- Function: the last wheel of a clockwork toy's gear train. It kicks an anchor to and fro, and the anchor's inertia holds back the motor.
- Anchor: 1.2 mm thick, with its axis 7.8 mm from the star's. Its two round pallets have a radius of 0.7 mm. With the anchor level, they are centred 5.44 mm from the star's axis and 90 degrees apart.
- Pinion: the star sits on its 2.4 mm brass spigot, which is staked over. Between the pinion's shoulder and the motor plate there is 1.45 mm for wheel, staked head and play.
- Duty: up to 830 rpm and 1.3 N mm, for about 20 seconds a wind, greased. It must not slip on the spigot or jam the pallets.
- Yearly need: 10,000.

For one pallet to enter as the other leaves, their 90 degrees must be a whole number of teeth and a half. Six teeth have a pitch of 60 degrees, which makes it one and a half.

The points reach 5.06 mm from the axis after rounding. The level pallets come in to 5.44 - 0.7 = 4.74 mm, so each point catches by 0.3 mm and has to push the anchor aside. The roots lie at 3.7 mm, which leaves a pallet room to swing in. The flanks are straight, at about 43 degrees to the radius, so they push a pallet outward and don't wedge it. Points and roots have 0.3 mm rounds.

At 1 mm thick, it leaves 0.45 mm for the staked head and play. Three small notches round the 2.4 mm hole fill with brass when the spigot is staked, and they carry the torque. Teeth and hole are stamped in one die, so they run true to each other. The wheel is tumbled and oiled.

The part in OpenSCAD (millimetres):

```openscad
// Star wheel.

$fn = 96;

STAR_TEETH = 6;
STAR_POINT = 5.2;
STAR_ROOT = 3.7;
STAR_ROUND = 0.3;
STAR_T = 1;
ESCAPE_SEAT = 2.4;
NOTCH_D = 0.6;

function ray(radius, angle) = radius * [cos(angle), sin(angle)];

// The corners' outline, with points and roots rounded alike.
module outline(corners, radius) {
    offset(r = -radius) offset(delta = radius)
        offset(r = radius) offset(delta = -radius)
            polygon(corners);
}

// A wheel's hole, with the notches that key it.
module seat(diameter) {
    circle(d = diameter);
    for (k = [0 : 2])
        rotate(120 * k)
            translate([diameter / 2 - 0.1, 0])
                circle(d = NOTCH_D);
}

corners = [
    for (k = [0 : 2 * STAR_TEETH - 1])
        ray(k % 2 == 1 ? STAR_ROOT : STAR_POINT, 180 * k / STAR_TEETH)
];

linear_extrude(height = STAR_T)
    difference() {
        outline(corners, STAR_ROUND);
        seat(ESCAPE_SEAT);
    }
```
